- Covers a small board under a drone's tail. Its red and green lamps must show from below, behind and both sides.
- Datum: the seam with the case's base, which is level with the board's top; x and y from the case's centre.
- Base: 39 x 27 mm with 3.5 mm corners. Screw holes of 2.4 mm at x ±14.4, y ±8.4; the screws' heads seat 2 mm below the seam.
- The board is 1 mm thick, with 4 mm holes at the same places, and must be held down.
- USB socket, 7.5 x 2.45 mm, facing -x at y = 0.
- Cable, 2.6 mm thick, leaving toward -y at x = 4.
- A push button at x 6, y 6, pressed with a pin.
- Grass and knocks on landing; 10,000 a year.

A lamp seen from four sides needs a cover that is clear all over, and it hangs where the aircraft lands. Clear polycarbonate is tough enough, and moulding forms walls, bosses and ports at once.

Four bosses come down onto the board and clamp it. Each ends in a 3.8 mm spigot, 0.7 mm long, that locates in the board's 4 mm hole. Tapping screws of 2.2 x 6.5 mm end 4.5 mm above the seam. With the roof's inside at 5.5 mm they never reach it. Walls are 1.3 mm, so the cover stands 6.8 mm high.

Both ports open at the seam, so the mould needs no side core. Their sides lean 3°, because the two mould halves shut on each other there. At the top the USB port is 8 mm wide and the cable's 2.8 mm. A 2.5 mm hole in the roof leads a pin to the button.

The model, in build123d:

```python
"""Lamp cover. Clear, so that the lamps show from below, from behind and from both sides. A pin reaches the boot button through its roof.

z = 0 is the outer face of the case's base, 4.2 below the seam. The roof is drawn upward; under the tail it looks down."""

import math
from build123d import *

DRAFT = 1  # of moulded walls that name no other
MODULE = (39, 27, 11)
HEADER_PORT = (15.8, 7.8)
HOOD_X = 30
LAMP_LEAD_X = 4
BOOT_BUTTON = (6, 6)
LAMP_PORTS = [(180, 0, 7.8, 3), (270, LAMP_LEAD_X, 2.6, 2.8)]
PORT_DRAFT, PORT_PLAY = 3, 0.2  # the ports widen toward the seam, since the mould's halves shut on each other along their edges
CASE_WALL = 1.3
CASE_R = 3.5
CASE_INSET = 5.1
CASE_BOARD_T = 1
CASE_LIP = 1
BOARD_SEAT = 3.2
PILOT_D = 1.8
BOSS_D = 4.6
SPIGOT_D = 3.8
SPIGOT_L = 0.7
CASE_SEAM = BOARD_SEAT + CASE_BOARD_T
ROOF_HOLE = 2.5


def slope(height, angle=DRAFT):
    return height * math.tan(math.radians(angle))


def inset(face, distance, height):
    """The outline of a face of lines and arcs, drawn in by a distance and lifted to a height."""
    edges = face.outer_wire().order_edges()
    turn = math.copysign(1, sum((e @ (k / 4)).cross(e @ ((k + 1) / 4)).Z for e in edges for k in range(4)))
    inward = lambda edge, at: Vector(0, 0, turn).cross(edge % at)
    lift, corners = Vector(0, 0, height), []
    for before, edge in zip(edges[-1:] + edges[:-1], edges):
        a, b = inward(before, 1), inward(edge, 0)
        corners.append(edge @ 0 + (a + b) * (distance / (1 + a.dot(b))) + lift)
    return Wire([Edge.make_line(p, q) if edge.geom_type == GeomType.LINE else Edge.make_three_point_arc(p, edge @ 0.5 + inward(edge, 0.5) * distance + lift, q)
                 for edge, p, q in zip(edges, corners, corners[1:] + corners[:1])])


def drafted(sketch, start, end, angle=DRAFT):
    """The prism of a flat outline from one height to another, narrowing on the way."""
    return Compound([Solid.make_loft([inset(face, 0, start), inset(face, slope(abs(end - start), angle), end)], ruled=True) for face in sketch.faces()])


def rod(diameter, start, end, angle=0):
    """A round rod between two heights; with an angle it narrows from the first to the second."""
    length, plane = abs(end - start), Plane((0, 0, start), (1, 0, 0), (0, 0, end - start))
    return Solid.make_cone(diameter / 2, diameter / 2 - slope(length, angle), length, plane) if angle else Solid.make_cylinder(diameter / 2, length, plane)


def slab(length, width, radius):
    with BuildSketch() as outline:
        RectangleRounded(length, width, radius)
    return outline.sketch


def case_screws(case):
    return [(x * (case[0] / 2 - CASE_INSET), y * (case[1] / 2 - CASE_INSET)) for x in (1, -1) for y in (1, -1)]


def case_ports(case, ports):
    """Openings from the seam upward, through the cover's walls."""
    cuts = []
    for heading, offset, width, height in ports:
        wall = case[1 if heading % 180 else 0] / 2
        start, end = wall - 2 * CASE_WALL, (HOOD_X if (width, height) == HEADER_PORT else wall) + 0.5
        roof = Pos((start + end) / 2, offset) * slab(end - start, width + PORT_PLAY, 0.5)
        cuts.append(Rot(Z=heading) * drafted(roof, CASE_SEAM + height, CASE_SEAM - CASE_LIP, -PORT_DRAFT))
    return cuts


def case_room(case, floor):
    """The hollow of a base or cover, from the seam to its floor."""
    with BuildPart() as room:
        add(drafted(slab(case[0] - 2 * CASE_WALL, case[1] - 2 * CASE_WALL, CASE_R - CASE_WALL), CASE_SEAM, floor))
        fillet(room.edges().group_by(Axis.Z)[-1 if floor > CASE_SEAM else 0], 0.5)
    return room.part


def case_cover(case, ports, *guards, hole=None):
    length, width, height = case
    with BuildPart() as cover:
        add([drafted(slab(length, width, CASE_R), CASE_SEAM, height), *guards])
        fillet(cover.edges().group_by(Axis.Z)[-1], 1.5)
        add(case_room(case, height - CASE_WALL), mode=Mode.SUBTRACT)
        with Locations(*case_screws(case)):
            add(rod(BOSS_D + 2 * slope(height - CASE_SEAM, 0.5), height - CASE_WALL / 2, CASE_SEAM, 0.5))
            add(rod(SPIGOT_D, CASE_SEAM, CASE_SEAM - SPIGOT_L, 3))
            add(rod(PILOT_D + 0.05, CASE_SEAM - SPIGOT_L, height - CASE_WALL, 0.5), mode=Mode.SUBTRACT)
        add(case_ports(case, ports), mode=Mode.SUBTRACT)
        if hole:
            add(Pos(*hole) * rod(ROOF_HOLE, CASE_SEAM, height), mode=Mode.SUBTRACT)
    return cover.part


result = case_cover(MODULE, LAMP_PORTS, hole=BOOT_BUTTON)
```
